A small gearmotor turns a robot's tool flange. This part joins the motor to four posts in the wrist. The motor's shaft is already centred by a hub on the flange, and nothing may force it sideways.

Distances are rearward from the posts' end faces.

- Posts: four, Ø7, on a 66 mm circle, 90° apart, with M3 threads.
- Motor, behind the posts: Ø42 front with a pilot Ø26 × 2 mm and four M3 threads on a 24 mm square. Its shaft is 20 mm long.
- Hub, ahead of the posts: its Ø41 flange turns 1.5 mm in front of their ends. Its bore for the shaft ends 17 mm in front of them.
- Surrounding room: 57 mm square, corners R6.
- Torque: 12.5 N m when the brake holds. Motor with brake: about 0.7 kg.
- 200 a year.

Thickness follows from the shaft. It is 20 mm long and the hub's bore ends 17 mm ahead of the posts, so at 3 mm the shaft would touch bottom. I take 4 mm, which leaves 1 mm. The brake's torque puts 12.5 / (4 × 0.033) = 95 N on each post screw, which 4 mm of 6061-T6 carries easily.

The outline is a 54 mm square with R3.5 corners over the posts, and leaves 1.5 mm to the walls and 1.1 mm in the corners. It is milled from plate.

The motor's screws enter from the front, where the hub turns 1.5 mm away, so they are countersunk and flush. The post screws enter from the rear, beside the round gearbox, and have ordinary heads.

A Ø26 hole takes the motor's pilot. The post holes are 3.4 mm for M3 screws: that play lets the plate settle where the shaft wants it before the screws are tightened.

CAD program (build123d, mm):

```python
"""Axis 6 motor plate. y runs rearward along the motor's axis, and the posts' end faces lie at y = -28."""

import math
from typing import NamedTuple
from build123d import *

LEAD_IN = 0.5
PITCH = {2.5: 0.45, 3: 0.5, 4: 0.7, 5: 0.8, 6: 1.0, 8: 1.0}  # M8 is the fine thread, M8 x 1
CLEARANCE = {2.5: 2.9, 3: 3.4, 4: 4.5, 5: 5.5, 6: 6.6}
COUNTERBORE = {2.5: 5, 3: 6, 4: 8, 5: 10, 6: 12}
SUNK_HEAD = 2.24  # ISO 10642: head over thread diameter
DRILL_POINT = 140
SLOT = (1, 1)  # travel each way in the slots that set a mesh or a gap


class Motor(NamedTuple):
    """A stepper with its brake; pilot, shaft and holes of a gearmotor are its gearbox's."""

    frame: float
    length: float
    corner: float
    pilot: float
    shaft: float
    shaft_length: float
    key: float  # length
    holes: float  # side of the square of tapped holes
    screw: float
    rotor: float
    brake: float  # diameter
    brake_length: float
    gearbox: float = 0  # length


MOTOR_4 = Motor(42, 60, 4, 22, 8, 20, 0, 24, 3, 23, 37, 20, 28)  # NEMA 17
MOTOR_5 = MOTOR_4._replace(pilot=26, shaft=12, shaft_length=22, key=16, gearbox=42)  # its gearbox has the heavy output bearings for a belt
MOTOR_6 = MOTOR_5._replace(length=40, shaft_length=20, key=14, brake_length=16, gearbox=38)
PLATE_T = 4
PLATE_6_Y = -24
PLATE_6_HALF = 27
POST_CIRCLE = 33
POST_R = 3.5
PLANES = {"x": Plane.YZ, "y": Plane.XZ, "z": Plane.XY}
WAYS = {"x": Vector(1, 0, 0), "y": Vector(0, 1, 0), "z": Vector(0, 0, 1)}
ADD = Mode.ADD
CUT = Mode.SUBTRACT
DRILLED = []  # the holes of the piece that was built last, for its programs


def tan(degrees):
    return math.tan(math.radians(degrees))


def polar(radius, degrees, centre=(0, 0)):
    return (centre[0] + radius * math.cos(math.radians(degrees)), centre[1] + radius * math.sin(math.radians(degrees)))


def circle_of(radius, count, start=0, centre=(0, 0)):
    return [polar(radius, start + 360 * k / count, centre) for k in range(count)]


def corners_of(u, v, centre=(0, 0)):
    return [(centre[0] + a * u, centre[1] + b * v) for a, b in ((1, 1), (-1, 1), (-1, -1), (1, -1))]


def shifted(points, centre, degrees=0):
    return [polar(math.hypot(*p), math.degrees(math.atan2(p[1], p[0])) + degrees, centre) for p in points]


def spot(axis, level, at=(0, 0)):
    """The point at a level along an axis; at holds the other two coordinates, in the order x, y, z."""
    return PLANES[axis].from_local_coords(at) + WAYS[axis] * level


def on(axis, level, at=(0, 0), side=1, turn=0):
    """The place of a part whose own z points along an axis, to that side."""
    return Plane(spot(axis, level, at), PLANES[axis].from_local_coords(polar(1, turn)), WAYS[axis] * side).location


def rect(u0, u1, v0, v1, radius=0):
    with BuildSketch() as sketch:
        with Locations(((u0 + u1) / 2, (v0 + v1) / 2)):
            RectangleRounded(abs(u1 - u0), abs(v1 - v0), radius) if radius else Rectangle(abs(u1 - u0), abs(v1 - v0))
    return sketch.sketch


def centred(width, height, centre=(0, 0), radius=0):
    return rect(centre[0] - width / 2, centre[0] + width / 2, centre[1] - height / 2, centre[1] + height / 2, radius)


def outline(*points):
    with BuildSketch() as sketch:
        with BuildLine():
            Polyline(*points, close=True)
        make_face()
    return sketch.sketch


def wrap(*circles):
    """What a string round these circles (u, v, radius; anticlockwise; radius 0 for a corner) encloses."""
    pairs = list(zip(circles, circles[1:] + circles[:1]))
    normals = [math.degrees(math.atan2(b[1] - a[1], b[0] - a[0]) - math.acos((a[2] - b[2]) / math.dist(a[:2], b[:2]))) for a, b in pairs]
    with BuildSketch() as sketch:
        with BuildLine():
            for (a, b), here, then in zip(pairs, normals, normals[1:] + normals[:1]):
                Line(polar(a[2], here, a), polar(b[2], here, b))
                if b[2]:
                    ThreePointArc(*(polar(b[2], here + (then - here) % 360 * f, b) for f in (0, 0.5, 1)))
        make_face()
    return sketch.sketch


def slot(centre, degrees, travel, radius):
    """The room for a round that slides back and forth along a heading."""
    back, forth = travel
    return wrap((*polar(-back, degrees, centre), radius), (*polar(forth, degrees, centre), radius))


def slab(axis, start, end, sketch, mode=ADD):
    """Extrudes a sketch between two levels of an axis."""
    low, high = sorted((start, end))
    return extrude(Pos(WAYS[axis] * low) * (PLANES[axis] * sketch), amount=high - low, dir=WAYS[axis], mode=mode)


def turned(axis, profile, centre=(0, 0), mode=ADD, arc=360, start=0):
    """Revolves a profile, a sketch or a list of (radius, level), about a line along an axis."""
    out = PLANES[axis].from_local_coords(polar(1, start))
    sketch = outline(*profile) if isinstance(profile, list) else profile
    return revolve(Plane(spot(axis, 0, centre), out, out.cross(WAYS[axis])) * sketch, Axis(spot(axis, 0, centre), WAYS[axis]), arc, mode=mode)


def seat(axis, mouth, floor, radius, centre=(0, 0)):
    """A round seat with a lead-in at its mouth."""
    way = math.copysign(LEAD_IN, floor - mouth)
    turned(axis, [(0, mouth), (radius + LEAD_IN, mouth), (radius, mouth + way), (radius, floor), (0, floor)], centre, CUT)


class Hole(NamedTuple):
    at: Vector
    way: Vector  # into the piece
    d: float
    depth: float
    through: bool = False
    thread: float = 0  # nominal diameter
    thread_depth: float = 0
    reamed: bool = False
    counterbore: tuple = ()  # diameter, depth
    countersink: float = 0
    flat: bool = False  # its floor


def drill(*holes):
    tools = []
    for hole in holes:
        r = hole.d / 2
        section = [(r, hole.depth), (0, hole.depth + (0 if hole.through or hole.flat else r / tan(DRILL_POINT / 2)))]
        if hole.thread:
            section = [(hole.thread / 2, 0), (hole.thread / 2, hole.thread_depth), *([(0, hole.depth)] if hole.through else [(r, hole.thread_depth), *section])]
        elif hole.counterbore:
            wide, deep = hole.counterbore
            head = [(hole.countersink / 2, deep), (r, deep + hole.countersink / 2 - r)] if hole.countersink else [(r, deep)]
            section = [(wide / 2, 0), *([] if wide == hole.countersink else [(wide / 2, deep)]), *head, *section]
        else:
            section = [*([(hole.countersink / 2, 0), (r, hole.countersink / 2 - r)] if hole.countersink else [(r, 0)]), *section]
        across = Plane(hole.at, z_dir=hole.way).x_dir
        tools.append(Solid.revolve((Plane(hole.at, across, across.cross(hole.way)) * outline((0, 0), *section)).faces()[0], 360, Axis(hole.at, hole.way)))
    add(tools, mode=CUT)
    DRILLED.extend(holes)


def thread_hole(at, way, size, engaged, through=0):
    """A tapped hole for a screw that enters it so far; through: the wall, if it is tapped right through."""
    depth = round(engaged + 1.5 * PITCH[size] + 0.3, 1)
    return Hole(at, way, size - PITCH[size], through or round(depth + 1.5 * PITCH[size] + 0.5, 1), bool(through), size, through or depth)


class Screws(NamedTuple):
    """A set of screws along an axis: the level that the heads bear on, the side that they are driven from, and how much they clamp."""

    axis: str
    level: float
    side: int
    points: list
    size: float
    length: float
    grip: float
    sunk: bool = False
    button: bool = False

    @property
    def name(self):
        return f"{'ISO10642' if self.sunk else 'ISO7380' if self.button else 'ISO4762'} M{self.size:g}x{self.length:g}"

    def places(self, *frames):
        return [frame * on(self.axis, self.level, p, self.side) for frame in frames for p in self.points]

    def mirrored(self):
        return self._replace(level=-self.level, side=-self.side)

    def clear(self, recess=0, wall=0, wide=0):
        """Their holes in the piece that they clamp, with the heads recessed so far."""
        sink = SUNK_HEAD * self.size if self.sunk else 0
        bore = (wide or COUNTERBORE[self.size], recess) if recess else ()
        way = WAYS[self.axis] * -self.side
        drill(*(Hole(spot(self.axis, self.level, p) - way * recess, way, CLEARANCE[self.size], (wall or self.grip) + recess, True, counterbore=bore, countersink=sink) for p in self.points))

    def slots(self, degrees, travel=SLOT):
        """Slots in the piece that they clamp, along a heading."""
        for p in self.points:
            slab(self.axis, self.level, self.level - self.side * self.grip, slot(p, degrees, travel, CLEARANCE[self.size] / 2), CUT)

    def tap(self, through=0):
        """Their threads in the piece that they hold."""
        way = WAYS[self.axis] * -self.side
        drill(*(thread_hole(spot(self.axis, self.level, p) + way * self.grip, way, self.size, self.length - self.grip, through) for p in self.points))


GEARMOTOR_SCREWS = Screws("z", PLATE_T, 1, corners_of(MOTOR_4.holes / 2, MOTOR_4.holes / 2), 3, 10, PLATE_T, sunk=True)
PLATE_6_SCREWS = Screws("y", PLATE_6_Y, 1, circle_of(POST_CIRCLE, 4, 45), 3, 10, PLATE_T)


def gearmotor_seat(motor, axis, face, centre, screws=GEARMOTOR_SCREWS):
    """Pilot and screw holes for a gearmotor whose shaft points back along the axis."""
    seat(axis, face, face - screws.grip, motor.pilot / 2, centre)
    screws._replace(axis=axis, level=face - screws.grip, side=-1, points=shifted(screws.points, centre)).clear()


with BuildPart() as plate:  # the gearmotor's shaft centres it on the posts, so that nothing strains that shaft
    slab("y", PLATE_6_Y - PLATE_T, PLATE_6_Y, centred(2 * PLATE_6_HALF, 2 * PLATE_6_HALF, radius=POST_R))
    gearmotor_seat(MOTOR_6, "y", PLATE_6_Y, (0, 0))
    PLATE_6_SCREWS.clear()

result = plate.part
```
